Two people must lift a 73 kg camera robot over kerbs, one at each side of its base. Each needs something to grip.

1. It mounts on top of a hollow steel beam, 38.1 mm wide with a 3 mm wall, at mid-length.
2. The beam has two 5.5 mm holes in its top wall, 122 mm apart on the centreline. Below each is a 12 mm opening for a tool. A 1.2 mm washer lies on the beam at each hole.
3. Lifting load is 370 N upwards per side.
4. There must be room for a gloved hand.
5. A deck plate lies on the beam's top, with its edge 13.7 mm from the beam's centreline; keep clear of it.

Indoor use, 200 a year.

Everything has to come from a narrow strip over the beam, so a single round bar bent to a U does it: two legs 122 mm apart on the given holes, and a grip between them. It is S235, bent cold and powder coated.

The bar is 9.525 mm across. Treated as simply supported, the grip sees 370 × 122 / 4 = 11.3 N m, or 133 MPa, against a yield of 235. An 8 mm bar would reach about 225 MPa. Strong enough is not thick enough, though: 370 N on one hand is about 37 kg, and a bare 9.5 mm bar cuts into the fingers. Handbooks ask for about 25 mm above 18 kg. So a firm neoprene sleeve, 25 mm in outside diameter, covers the grip's 84 mm straight. It is slit along its length to go over the bent bar, and glued on after powder coating with the slit on top, away from the fingers. The model below is the steel bar alone.

Its ends are tapped M5, 10 mm deep, for screws from inside the beam, so no heads show. That leaves 2.3 mm of wall round the thread. The centreline rises 51 mm, which gives about 40 mm between sleeve and beam for gloved fingers; a rise of 43 mm would leave only 32. Both bends have a 19 mm centreline radius, twice the bar's diameter, and make the corners easy on the hand. The legs stay about 9 mm clear of the deck. The sleeve stays 1.2 mm outside the deck's edge, and well above it.

The two grips lie in one line, well below the robot's centre of mass, so the robot can topple about them once it is off the floor. The handles alone don't prevent that: each person must lift with one hand and steady the pedestal with the other, and the lifting instructions must say so. No grip between the two given holes can cure this, as it has room for one hand only. Two grips on each beam, centred 250 mm apart, would let each person hold the robot level with both hands, but they need other holes in the beam. One long bar on the given holes, overhanging both legs, would give the same two handholds, but it is no longer a plain U: its legs must be welded on. With all 370 N on one hand, 64 mm outside its leg, it sees 23.7 N m. That is 279 MPa in a 9.525 mm bar, which would yield, and 140 MPa in a 12 mm one. The lead engineer must choose between these two and relying on the instructions.

The part in CadQuery (millimetres):

```python
"""Handle; z = 0 is at the ends of its legs, on the washers, 1.2 mm above the beam."""

import math
import cadquery as cq

HANDLE_D, HANDLE_SPAN, HANDLE_RISE, HANDLE_R = 9.525, 122, 51, 19  # the rise leaves room for gloved fingers under a 25 mm sleeve
THREAD_PITCH = {2.5: 0.45, 3: 0.5, 4: 0.7, 5: 0.8, 6: 1, 8: 1.25, 10: 1.5, 16: 1.5, 22: 1.5, 25: 1.5}
TAP_DRILL = {2.5: 2.05, 3: 2.5, 4: 3.3, 5: 4.2, 6: 5, 8: 6.8, 10: 8.5}
BOTH = (-1, 1)


def tapped(m, thread):
    r = TAP_DRILL[m] / 2
    depth = thread + math.ceil(6 * THREAD_PITCH[m]) / 2
    point = r / math.tan(math.radians(59))
    return (
        cq.Workplane("XZ")
        .polyline([(0, 0), (m / 2, 0), (m / 2, thread), (r, thread), (r, depth), (0, depth + point)])
        .close()
        .revolve(360, (0, 0, 0), (0, 1, 0))
    )


half = HANDLE_SPAN / 2
path = (
    cq.Workplane("XZ")
    .moveTo(-half, 0)
    .lineTo(-half, HANDLE_RISE - HANDLE_R)
    .tangentArcPoint((-half + HANDLE_R, HANDLE_RISE), relative=False)
    .lineTo(half - HANDLE_R, HANDLE_RISE)
    .tangentArcPoint((half, HANDLE_RISE - HANDLE_R), relative=False)
    .lineTo(half, 0)
)
handle = cq.Workplane("XY", origin=(-half, 0, 0)).circle(HANDLE_D / 2).sweep(path)

handle_thread = tapped(5, 10)
for s in BOTH:
    handle = handle.cut(handle_thread.translate((s * half, 0, 0)))

result = handle
```
